- Joins the rod of a small shock absorber to a suspension beam, and keeps the spring's seat on the rod.
- Datum: the pivot axis.
- Pivot: a fixed metal sleeve, 4.96 mm diameter, with 6.2 mm between its 8 mm side faces. The joint turns through about 27 degrees and may tilt slightly.
- Rod: 3 mm, M3 thread. Its tip stands 5.95 mm from the axis.
- Spring seat: a pocket of 6.2 mm diameter, 4.2 mm deep, opens toward the pivot. Its floor is 12.45 mm from the axis and must be supported.
- Forces: 34 N of push at full compression, 17 N of pull with the wheel hanging, and blows at both ends.
- No lubrication; dust is normal.
- Yearly need: 1,200.

The eye turns dry on metal, and PA6 does that without a separate bush. At 1,200 a year it can be moulded, parted through the middle of the ring, with a side pin coring the shank.

The 5.2 mm bore leaves 0.24 mm of play, which allows some tilt. The hub is 5.9 mm wide, so it floats by 0.3 mm between the side faces. The ring is 9 mm outside and 4.4 mm wide, with 1.9 mm of plastic round the bore.

A 6 mm shank fills the seat's pocket and bears on its floor, so the spring's 34 N passes straight into it. The shank is tapped M3 for 7.3 mm; the rod enters 6.5 mm, or 13 turns. The cored hole is 9 mm deep and stops about 0.8 mm short of the pivot bore.

CAD program (build123d, mm):

```python
"""Rod end."""

import math
from build123d import *

UP = (Align.CENTER, Align.CENTER, Align.MIN)
DRAFT = 1
CHANNEL_W = 38.1
HUB_PITCH = 19.05
SMALL_PATTERN, LARGE_PATTERN = 19.56, 38.1
SMALL_STEP = SMALL_PATTERN / 2 * math.sin(math.radians(45))
LARGE_STEP = LARGE_PATTERN / 2 * math.sin(math.radians(45))
SIDE_X = CHANNEL_W / 2
BEAM_T = 4.76
BEAM_PITCH = 9.779
BEAM_HOLES = 13
BEAM_SPAN = (BEAM_HOLES - 1) * BEAM_PITCH
BLOCK_T = 8
PIVOT_H = 6
EYE_H, EYE_RISE = 10.5, 14.5
BUSH_L = 6
BUSH_FLANGE_T = 0.5
END_PLAY = 0.1  # each side
SLEEVE_FLANGE_T = 0.8
SLEEVE_L = BUSH_L + 2 * END_PLAY
SPACER_L = 6
TYRE_D = 137
DROOP = 38.5  # degrees below level
AXLE_Z = TYRE_D / 2
LOWER_Z = AXLE_Z + BEAM_SPAN * math.sin(math.radians(DROOP))  # middle of the lower channel
UPPER_Z = LOWER_Z + CHANNEL_W
LEG_Y = 9 * HUB_PITCH
BLOCK_Y = HUB_PITCH + SMALL_STEP  # this and the next two are from the middle of the leg
BLOCK_FACE = BLOCK_Y + BLOCK_T / 2
BEAM_FACE = BLOCK_FACE + SLEEVE_FLANGE_T + END_PLAY + BUSH_FLANGE_T
PIVOT_X = SIDE_X + PIVOT_H
BEAM_WAY = Vector(math.cos(math.radians(DROOP)), 0, -math.sin(math.radians(DROOP)))
SHOCK_HOLE = 7
SHOCK_Y = LEG_Y - BEAM_FACE - BEAM_T - SPACER_L - SLEEVE_L / 2
TOP_EYE = Vector(SIDE_X + EYE_H, SHOCK_Y, UPPER_Z + EYE_RISE)
LOW_EYE = Vector(PIVOT_X, SHOCK_Y, LOWER_Z - LARGE_STEP) + BEAM_WAY * SHOCK_HOLE * BEAM_PITCH
SHOCK_L = (LOW_EYE - TOP_EYE).length
STROKE, SAG = 39, 4.4
BUMPER_L = 3
EYE_D, EYE_W, EYE_HUB_D, EYE_HUB_W, EYE_BORE = 9, 4.4, 7.4, 5.9, 5.2
SHOCK_CAP_AT = 6.3
SHOCK_CAP_LIP = 1
EYE_FLANGE_T = 1.2
BLADDER_AT = SHOCK_CAP_AT + SHOCK_CAP_LIP + EYE_FLANGE_T
BODY_AT = BLADDER_AT + 0.7  # the cap squeezes the bladder's rim
BODY_L = 58.2
ROD_D = 3
ROD_PITCH = 0.5
SEAT_AT = BODY_AT + BODY_L + STROKE - SAG + BUMPER_L
SEAT_FLOOR = 1.8
SHANK_D, SHANK_PILOT_L, SHANK_THREAD_L = 6, 9, 7.3
SHANK_L = SHOCK_L - SEAT_AT - SEAT_FLOOR


def lean(height):
    """How far a drafted wall leans over that height."""
    return height * math.tan(math.radians(DRAFT))


def section(points, plane=Plane.XZ):
    """A face through (radius, height) corners, to be revolved."""
    with BuildSketch(plane) as sketch:
        with BuildLine():
            Polyline(*points, close=True)
        make_face()
    return sketch.sketch


def eye_section():
    half = [(EYE_D / 2 - lean(EYE_W), EYE_W / 2), (EYE_HUB_D / 2 + 0.3, EYE_W / 2), (EYE_HUB_D / 2, EYE_HUB_W / 2), (0, EYE_HUB_W / 2)]
    return section([(EYE_D / 2, 0), *half, *[(r, -y) for r, y in reversed(half)]], Plane.XY)


with BuildPart() as end:
    revolve(eye_section(), Axis.Y)
    revolve(section([(0, -SHANK_L), (SHANK_D / 2, -SHANK_L), (SHANK_D / 2, -EYE_D / 2 - 1), (EYE_W / 2 - 0.2, -EYE_D / 3), (0, -EYE_D / 3)]), Axis.Z)
    with Locations(Plane.XZ):
        Hole(EYE_BORE / 2)
    with Locations((0, 0, -SHANK_L)):
        Cylinder(ROD_D / 2, SHANK_THREAD_L, align=UP, mode=Mode.SUBTRACT)
        Cylinder((ROD_D - ROD_PITCH) / 2, SHANK_PILOT_L, align=UP, mode=Mode.SUBTRACT)

result = end.part
```
